- Lower housing of a countertop grill: carries the hot lower plate, covers mains wiring, stands on the counter.
- Datum: plate's rear edge x 0, centreline y 0, housing's rim z 0 (mm). Counter at z −40.
- Plate edge: underside at z 0.8, normally up to about 220 °C. The plate is pressed down with up to 100 N.
- Four insulators at (22, ±80) and (182, ±112): 10 mm cups through the floor, 13.5 mm flanges below it, shoulders at z −17.
- Lid arms, y ±103 to ±121, turn back 96° about x 10, z −11.5 and lift 20. Water enters there.
- Beside each arm, a 4.8 mm wire sleeve on its axis and a 1.5 mm steel keeper at y ±100.4 to ±101.9 run on into the wiring space.
- Open lid pushes forward at (−12, ±52, −25), 200 N each.
- Folding foot: axis x 7, z −32; 6 mm stubs ending at y ±135.5; 142° swing, held at both ends.
- Cord grommet at x 39, z −11 in one side: 9.5 mm hole, 3.2 mm wall.
- Flame-retardant; 300,000 a year.

The shell combines legs, bearings, stops and wiring guides, so at this volume I mould it in one piece, in V0 PBT with 30% glass and 2.2 mm walls. PBT melts at 223 °C. The whole rim therefore stays 0.8 mm below the plate. Small pips on the rim would be too weak to carry it: the insulators only stop the plate rising, so 100 N would press on six tips of 4 mm², 100/(6 × 4) = 4 MPa, and this PBT already gives way at about 205 °C under 1.8 MPa. The plate stands instead on four tubes of PPS, which melts at about 280 °C. They are 15 mm outside and 17.3 mm high, and reach round the insulators from the floor (z −14.8) to the plate's back (z 2.5). Their bore is 8.2 mm for the top 10 mm, to centre them on the plate's 7.7 mm screw bosses, and 11 mm below that, round the cups. On the cooler floor 100 N then gives 100/(4 × 82) = 0.3 MPa. The tubes are separate pieces, which I ask the insulators' designer to add; they go over the bosses before this shell is fitted.

Each lid arm gets a walled shaft, open below and behind. The arm can swing out, and most water falls to the counter. The walls are notched, 6.6 mm wide for the wire sleeve and 3.5 mm for the keeper, so a splash can still reach the wiring: before release, pour water over the arms and test the insulation. Ribs 3.6 mm thick on the back of the heel take the open lid's push.

The foot's stubs snap into saddles over hooked catches. A floor tongue, 25 mm from root to nib, is pushed aside 1.3 mm by the foot's cam; strain is 3 × 2.2 × 1.3/(2 × 25²) = 0.7%, which glass-filled PBT bears. Ribs in the heel stop the foot when it is out.

Raised side cheeks bring the wall to 3.2 mm at the grommet. That hole needs the mould's only slide.

CAD program (FreeCAD, mm):

```python
"""Base shell."""

import FreeCAD as App
import Part
from FreeCAD import Vector
from math import cos, radians, sin, tan

HALF = 142  # half the width of the plates
WALL = 2.2  # shells
SLOPE = 6.5  # of the base, with the foot out
BASE_H = 40
PILOT = 2.9
PIVOT_X, PIVOT_LOW = 10, -11.5  # in the base, lid shut
ARM_Y, ARM_W = 112, 18
ARM_IN, ARM_OUT = ARM_Y - ARM_W / 2, ARM_Y + ARM_W / 2
COLLAR_T = 1
PIN_SEAT, SIDE_PLAY = ARM_IN + 0.4, 0.5  # the collar lies on the drafted arm, and runs against the keeper
SLEEVE_D = 4.8
NOTCH_Y = (96, ARM_OUT + 1.6)
KEEPER_T = 1.5
KEEPER_Y = PIN_SEAT - COLLAR_T - SIDE_PLAY  # its face toward the arm
CUP_D = 10
CUP_H = 10.5
CUP_FLANGE_T = 1.5
CUP_SEAT = CUP_H - CUP_FLANGE_T
SEAT_D = 18
CAP_D = 14
BASE_Y, BASE_DRAFT, BASE_R = 141, 0.75, 7
HEEL = [(0, -2.5), (-21, -3.3), (-25, -4.2), (-28.5, -6.2), (-32, -9.9), (-35, -14)]  # z, x of the flared rear
BASE_SIDE = [(-20, 0), (-20, -BASE_H), (27, -BASE_H, 45), (66, -18.5, 80), (162.5, -18.5, 12), (173.5, -39, 3),
             (198, -39, 2), (204, -14, 15), (236.7, -10.5), (237, 0, 6)]
CHEEK = [(22, 2), (5, -6.5, 30), (1.5, -28, 30), (-2, -35), (26, -35, 40), (65, -13.5, 85), (164.5, -13.5, 15),
         (175.5, -37.5, 2), (193.5, -37.5, 1), (200, -9.5, 20), (240, -5.5), (240, 2)]
CHEEK_ROOT = [(19, 2), (3.3, -5.5, 31), (0, -27.5, 29), (-6, -46), (28.2, -46, 50), (67.2, -24.5, 74), (159, -24.5, 8),
              (169.5, -43, 4), (203, -43, 4), (208, -19.5, 10), (240, -16.5), (240, 2)]
CHEEK_T, CHEEK_STEP = 0.8, 0.4
FLOOR_REAR, FLOOR_MID, FLOOR_FRONT = -21, -17, -10  # undersides
FLOOR = [(-30, FLOOR_REAR), (52, FLOOR_REAR, 10), (62, FLOOR_MID, 10), (196, FLOOR_MID, 10), (214, FLOOR_FRONT, 10), (260, FLOOR_FRONT)]
ROOM_FRONT = 234
LEG_X, LEG_Y = (156, 212), 125  # root and inner face
LEG_ROOM = [(153, -5), (153, -16.3), (163.9, -16.3, 14), (175, -35.8, 1), (196.2, -35.8, 1), (202.2, -12, 17), (218, -10.3), (218, -5)]
PAD, PAD_R, PAD_AT = (19, 10, 2), 2, (186, 133.8)
BASE_SCREWS = [(x, s * y) for x, y in ((22, 80), (182, 112)) for s in (-1, 1)]
BASE_BOSS_Z = FLOOR_MID + CUP_SEAT
SHAFT_X, SHAFT_Y, SHAFT_T = 24, (NOTCH_Y[0] - 2, NOTCH_Y[1] + 2), 1.8  # walls round each arm, open below and behind
BUFFER, BUFFER_T = [(-2, -2), (-11.95, -2, 1), (-12.25, -28), (-13.8, -30, 1), (-13.9, -35.2), (-2, -35.2)], 3.6  # the open lid's fins butt on these
HOLDER_X, HOLDER_Y, HOLDER_TOP, WIRE_D = 30, 28, -9, 1.8  # slotted ribs that grip the hinge wires
HOOK_X, HOOK_Y, HOOK_Z, HOOK_T = (130, 140.5), (82, 100), -25.7, 1.6
TRAY_STOP, TRAY_STOP_Y = [(206, -11.5), (208, -22, 1), (221, -22, 1), (221.5, -9)], 100
VENT_X, VENT_Y, VENT_W = range(80, 181, 10), (54, 78), 3
CORD_X, CORD_Z, CORD_D, CORD_SQUEEZE = 39, -11, 6.6, 1.4  # it leaves by the far side, clear of the open lid
CORD_HOLE, CORD_WALL = 9.5, (139.1, 142.3)  # for a grommet with a 3.2 groove
CLAMP_Y = 130
CLAMP_PITCH = 16
CLAMP_Z = CORD_Z + (CORD_D - CORD_SQUEEZE) / 2
CLAMP_SCREWS = [(CORD_X + s * CLAMP_PITCH / 2, CLAMP_Y) for s in (-1, 1)]
SPLICE_X, SPLICE_Y = 46, (107.5, 114.5, 121.5)  # mouths of the earth, live and neutral splices on the floor
SPLICE_D, SPLICE_TIP_D, SPLICE_L, NEST_X, NEST_T = 6.2, 4.6, 18, 34, 1.6  # ribs of the base and the clamp pinch their tips
SPLICE_Z = FLOOR_REAR + WALL + SPLICE_D / 2
FOOT_AT, FOOT_OUT, FOOT_SWING = (7, -32), 44, 142
FOOT_Y, FOOT_BACK, FOOT_TIP_R, STUB_D, STUB_END = 128, 7, 2.2, 6, 135.5
SADDLE_Y, FOOT_STOP_Y = (128.5, 131), (54, 90, 122)
TOE_X = PAD_AT[0] + PAD[0] / 2  # the edge of the pads on which the tilted grill stands
TOE_DROP = (TOE_X - FOOT_AT[0]) * sin(radians(SLOPE)) + (FOOT_AT[1] + BASE_H) * cos(radians(SLOPE))
FOOT_L = (TOE_DROP - FOOT_TIP_R) / sin(radians(FOOT_OUT - SLOPE))
FOOT_SIDE = [(-6.8, 0), (-6.5, FOOT_BACK, 5), (19, FOOT_BACK, 20), (FOOT_L, FOOT_TIP_R), (FOOT_L, -FOOT_TIP_R), (4, -9.6, 5), (-6.5, -5, 3)]
FOOT_BAYS, FOLD_STOP_X = 7, (40, 42)
FOOT_BAY = (2 * FOOT_Y - 2 * WALL + 1.4) / FOOT_BAYS  # from rib to rib
GATE_Y = FOOT_BAY / 2
GATE_W = 4
GATE_ROOM = 0.95
CAM_R = 10
DETENT_L, DETENT_W, DETENT_SLIT, DETENT_NIB, NIB_HALF = 25, 12, 1.5, 1.3, 4.8
CATCH_W, CATCH_T, CATCH_BARB = 10, 1.4, 0.9
CATCH_Y, CATCH_LEDGE = STUB_END + 0.3, FOOT_AT[1] - STUB_D / 2 - 0.1
FIN_Y = 52

PLANES = {
    "XY": App.Rotation(),
    "XZ": App.Rotation(Vector(1, 0, 0), 90),
    "YZ": App.Rotation(Vector(1, 1, 1), 120),
}


def outline(corners, plane="XY", origin=(0, 0, 0)):
    """A closed wire through corners (x, y), or (x, y, radius)."""
    points = [Vector(c[0], c[1], 0) for c in corners]
    bends = []
    for i, corner in enumerate(corners):
        point = points[i]
        if len(corner) == 2:
            bends.append([point])
            continue
        radius = corner[2]
        back = (points[i - 1] - point).normalize()
        ahead = (points[(i + 1) % len(points)] - point).normalize()
        half = back.getAngle(ahead) / 2
        middle = (back + ahead).normalize() * (radius / sin(half) - radius)
        bends.append([point + back * (radius / tan(half)), point + middle, point + ahead * (radius / tan(half))])
    edges = []
    for bend, following in zip(bends, bends[1:] + bends[:1]):
        if len(bend) == 3:
            edges.append(Part.Arc(*bend).toShape())
        edges.append(Part.LineSegment(bend[-1], following[0]).toShape())
    wire = Part.Wire(edges)
    wire.Placement = App.Placement(Vector(*origin), PLANES[plane])
    return wire


def loft(sections, ruled=False):
    return Part.makeLoft(sections, True, ruled, False, 8)


def moved(shape, placement):
    shape = shape.copy()
    shape.Placement = placement * shape.Placement
    return shape


def across(corners, y0=-200, y1=200):
    """A side profile (x, z), extruded across the grill."""
    return Part.Face(outline(corners, "XZ", (0, y0, 0))).extrude(Vector(0, y1 - y0, 0))


def along(corners, x0, x1):
    """An end profile (y, z), extruded from rear to front."""
    return Part.Face(outline(corners, "YZ", (x0, 0, 0))).extrude(Vector(x1 - x0, 0, 0))


def under(line, to=-100):
    """The side profile between a line and the height `to`."""
    return [*line, (line[-1][0], to), (line[0][0], to)]


def block(x0, x1, y0, y1, z0, z1, draft=0, r=0):
    """A block that has its sizes at z0 and narrows toward z1."""
    def section(z, inset):
        radius = [r - inset] if r else []
        left, right, near, far = x0 + inset, x1 - inset, y0 + inset, y1 - inset
        corners = [(left, near), (right, near), (right, far), (left, far)]
        return outline([(*c, *radius) for c in corners], origin=(0, 0, z))
    return loft([section(z0, 0), section(z1, abs(z1 - z0) * tan(radians(draft)))], ruled=True)


def post(x, y, d, z0, z1, draft=0):
    """A boss or hole that has its diameter at z0 and narrows toward z1 (widens, if the draft is negative)."""
    start, way, h = Vector(x, y, z0), Vector(0, 0, z1 - z0), abs(z1 - z0)
    if draft:
        return Part.makeCone(d / 2, d / 2 - h * tan(radians(draft)), h, start, way)
    return Part.makeCylinder(d / 2, h, start, way)


def rod(d, start, along, length):
    return Part.makeCylinder(d / 2, length, Vector(*start), Vector(*along))


def both(*solids):
    """The solids and their mirror images on the other side of the grill."""
    return [*solids, *[Part.Compound([s]).mirror(Vector(0, 0, 0), Vector(0, 1, 0)) for s in solids]]


FLIP = App.Rotation(Vector(1, 0, 0), 180)
FOOT, FOOT_FOLDED = (App.Placement(Vector(FOOT_AT[0], 0, FOOT_AT[1]),
                                   App.Rotation(Vector(0, 1, 0), -FOOT_OUT - a) * App.Rotation(Vector(0, 0, 1), 180))
                     for a in (0, FOOT_SWING))


def base_hull(inset=0):
    """The base in plan, from its rim down through the flared heel to the lip."""
    def section(z, x, lean=0):
        half = BASE_Y - z * tan(radians(BASE_DRAFT)) - 0.85 * inset - lean
        corners = [(x + inset + lean, -half, BASE_R - inset), (250, -half), (250, half), (x + inset + lean, half, BASE_R - inset)]
        return outline(corners, origin=(0, 0, z - 0.6 * inset))
    rim = loft([section(*row) for row in HEEL[:2]], ruled=True)
    heel = loft([section(*row) for row in HEEL[1:]])
    lip = loft([section(*HEEL[-1]), section(-BASE_H - 1, HEEL[-1][1], -0.15 if inset else 0.3)], ruled=True)
    return rim.fuse(heel).fuse(lip).removeSplitter()


def floor_below(rise=0):
    return across(under([(x, z + rise, *r) for x, z, *r in FLOOR]))


def base_room():
    """Inside the base, down into the hollow legs"""
    legs = across(LEG_ROOM).common(block(LEG_X[0] + WALL, LEG_X[1] - WALL, LEG_Y + WALL, 160, -5, -40, 2))
    room = block(HEEL[0][1] + 1.7, ROOM_FRONT, -BASE_Y + 1.75, BASE_Y - 1.75, 5, -BASE_H, 0.55, BASE_R - 1.7)
    return room.cut(floor_below(WALL).cut(both(legs)))


def base_windows():
    """Openings in the floor: the shafts of the arms, those above the cord hooks and the foot's catches, and the slit round its detent"""
    shaft = block(-9, SHAFT_X, *SHAFT_Y, 1, FLOOR_REAR - 0.5, 0.7)
    (root, tip), lip, top = HOOK_Y, HOOK_Z + HOOK_T, FLOOR_MID + 3
    hook = along([(root + WALL, top), (root + WALL + 0.5, lip), (tip - 2.5, lip), (tip - 1.5, lip + 1.2), (tip + 1, lip + 1.2), (tip + 1.5, top)], 100, 170)
    hook = hook.common(block(HOOK_X[0] - 1, HOOK_X[1] + 1, 70, 110, top, HOOK_Z, 3))
    x, top = FOOT_AT[0], FLOOR_REAR + 3
    catch = along([(CATCH_Y - 3, top), (CATCH_Y - 2.6, CATCH_LEDGE), (CATCH_Y, CATCH_LEDGE), (CATCH_Y + 0.17, top)], -9, 20)
    catch = catch.common(block(x - CATCH_W / 2 - 0.9, x + CATCH_W / 2 + 0.9, 120, 150, top, -BASE_H, 2))
    tip, y = x - NIB_HALF - 0.5, DETENT_W / 2
    slit = block(tip - DETENT_SLIT, x + DETENT_L, -y - DETENT_SLIT, y + DETENT_SLIT, top, FLOOR_REAR, 2)
    slit = slit.cut(block(tip, 60, -y, y, FLOOR_REAR, top, 2))
    return [*both(shaft, hook, catch), slit]


def seat_hole(flange_room):
    """In a shell, for an insulator that stands on z = 0"""
    hole = post(0, 0, CUP_D + 0.8, CUP_SEAT, CUP_SEAT - WALL - 0.5, 1)
    return hole.fuse(post(0, 0, CAP_D + 0.2, CUP_SEAT, CUP_SEAT + flange_room, -1.5))


def screw_wells():
    return [moved(seat_hole(5), App.Placement(Vector(x, y, BASE_BOSS_Z), FLIP)) for x, y in BASE_SCREWS]


def base_vents():
    """Under the heat shield, away from the terminals"""
    return both(*[block(x - VENT_W / 2, x + VENT_W / 2, *VENT_Y, FLOOR_MID - 1, FLOOR_MID + 3, 2, 1.4) for x in VENT_X])


def cord_hole():
    return rod(CORD_HOLE, (CORD_X, CORD_WALL[0] - 0.5, CORD_Z), (0, 1, 0), 10)


def shaft_walls():
    """Shut an arm off from the wiring; notched for the sleeve and the keeper's blade"""
    walls = block(-1.5, SHAFT_X + SHAFT_T, SHAFT_Y[0] - SHAFT_T, SHAFT_Y[1] + SHAFT_T, 0, FLOOR_REAR + 1, -0.7)
    walls = walls.cut(block(PIVOT_X - 3.3, PIVOT_X + 3.3, 90, 100, 1, PIVOT_LOW - SLEEVE_D / 2 - 0.6, 0.7))
    return walls.cut(block(20, 30, KEEPER_Y - KEEPER_T - 1, KEEPER_Y + 1, 1, FLOOR_REAR + WALL + 0.6, 0.7))


def splice_nest():
    """Saddles for the tips of the splices, and a sill before their mouths"""
    y0, y1, root = SPLICE_Y[0] - 3.6, SPLICE_Y[2] + 3.6, FLOOR_REAR + 1
    rib = block(NEST_X - NEST_T / 2, NEST_X + NEST_T / 2, y0, y1, SPLICE_Z, root, -1)
    sill = block(SPLICE_X + 0.2, SPLICE_X + 0.2 + NEST_T, y0, y1, SPLICE_Z - 1.6, root, -1)
    return [rib.cut([rod(SPLICE_TIP_D, (SPLICE_X, y, SPLICE_Z), (-1, 0, 0), SPLICE_L) for y in SPLICE_Y]), sill]


def foot_mounts():
    """Saddles and catches for the foot's stubs, its stops when out and when folded, and the nib of its detent"""
    (x, z), r, root = FOOT_AT, STUB_D / 2, FLOOR_REAR + 1
    seat = across([(x - r - 0.25, z - 5), (x + r + 0.25, z - 5), (x + r + 0.15, z + r, r), (x - r - 0.15, z + r, r)])
    saddle = block(x - 6, x + 8, *SADDLE_Y, root, z - 3.5, 0.7).cut(seat)
    barb, back, end = STUB_END - CATCH_BARB, CATCH_Y + CATCH_T, CATCH_LEDGE - 4
    catch = along([(barb - 0.15, root), (barb, CATCH_LEDGE - 0.6), (CATCH_Y + 0.3, end), (back, end), (back + 0.3, root)], -9, 20)
    catch = catch.common(block(x - CATCH_W / 2, x + CATCH_W / 2, 120, 150, root, -BASE_H, 0.7))
    heel = across([(-20, 0.2 - BASE_H), (-20, -27), (-5.5, -27), (-6, 0.2 - BASE_H)]).common(base_hull(WALL / 2))
    heel = heel.cut(moved(block(-20, 60, -HALF, HALF, -20, FOOT_BACK), FOOT))
    out_stops = [heel.common(block(-30, 0, y - 1, y + 1, -26, -BASE_H, 0.7)) for y in FOOT_STOP_Y]
    in_stop = block(*FOLD_STOP_X, FOOT_STOP_Y[0] - 3, FOOT_STOP_Y[0] + 3, FLOOR_REAR + 2, z + 5, 1)
    in_stop = in_stop.cut(moved(across(FOOT_SIDE), FOOT_FOLDED))
    crest = z + CAM_R - DETENT_NIB
    nib = across([(x - NIB_HALF, FLOOR_REAR), (x - 0.5, crest), (x + 0.5, crest), (x + NIB_HALF, FLOOR_REAR)])
    nib = nib.common(block(-9, 20, -3, 3, FLOOR_REAR, z, 2))
    return [*both(saddle, catch, *out_stops, in_stop), nib]


def make_base_shell():
    side = App.Placement(Vector(0, BASE_Y, 0), App.Rotation(Vector(1, 0, 0), BASE_DRAFT))
    cheek = loft([outline(c, "XZ", (0, y, 0)) for y, c in ((-CHEEK_T, CHEEK_ROOT), (CHEEK_T, CHEEK))], ruled=True)
    cheek = moved(cheek.fuse(across(CHEEK, CHEEK_T, CHEEK_T + CHEEK_STEP)).removeSplitter(), side)
    shell = base_hull().fuse(both(cheek)).removeSplitter()
    shell = shell.common(across(BASE_SIDE)).removeSplitter()
    legs = both(block(*LEG_X, LEG_Y, 160, -5, -BASE_H, 2))
    shell = shell.cut([base_hull(WALL).common(floor_below()).cut(legs), base_room()])
    # cord hooks, tray stops, buffers for the lid
    hook = block(*HOOK_X, *HOOK_Y, FLOOR_MID + 1, HOOK_Z, 2, 2)
    stop = across(TRAY_STOP).common(block(190, 240, TRAY_STOP_Y - 1, TRAY_STOP_Y + 1, -8, -25, 0.7))
    buffer = across(BUFFER).common(block(-20, 0, FIN_Y - BUFFER_T / 2, FIN_Y + BUFFER_T / 2, 0, -BASE_H, -0.6))
    buffer = buffer.cut(base_hull(WALL / 2))
    # raised seats of the rear insulators and of the tubes that carry the plate, wire holders, and the seat of the cord clamp
    floor = FLOOR_REAR
    wells = [post(x, y, SEAT_D, FLOOR_MID + WALL, floor + 1, -1.5) for x, y in BASE_SCREWS[:2]]
    holder = block(HOLDER_X - 0.8, HOLDER_X + 0.8, HOLDER_Y - 4, HOLDER_Y + 4, HOLDER_TOP, floor + 1, -1)
    holder = holder.cut(block(0, 60, HOLDER_Y - WIRE_D / 2, HOLDER_Y + WIRE_D / 2, HOLDER_TOP, HOLDER_TOP - 6, 1))
    seat = [post(x, y, 7, CLAMP_Z, floor + 1.8, -1).cut(post(x, y, PILOT, CLAMP_Z, floor + WALL, 0.5)) for x, y in CLAMP_SCREWS]
    seat.append(block(CORD_X - 5.5, CORD_X + 5.5, CLAMP_Y - 0.8, CLAMP_Y + 0.8, floor + 1, CLAMP_Z - CORD_D + CORD_SQUEEZE, 1))
    shell = shell.fuse([*both(hook, stop, buffer, holder, shaft_walls()), *wells, *seat, *splice_nest(), *foot_mounts()])
    (x, y), dx, dy = PAD_AT, PAD[0] / 2 + 0.2, PAD[1] / 2 + 0.2
    pockets = both(block(x - dx, x + dx, y - dy, y + dy, 0.5 - BASE_H, PAD[2] - BASE_H, 2, PAD_R + 0.2))
    relief = rod(2 * (CAM_R + GATE_ROOM), (FOOT_AT[0], -GATE_Y - GATE_W, FOOT_AT[1]), (0, 1, 0), 2 * GATE_W)
    return shell.cut([*screw_wells(), cord_hole(), *base_vents(), *base_windows(), *pockets, relief]).removeSplitter()


result = make_base_shell()
Part.show(result)
```
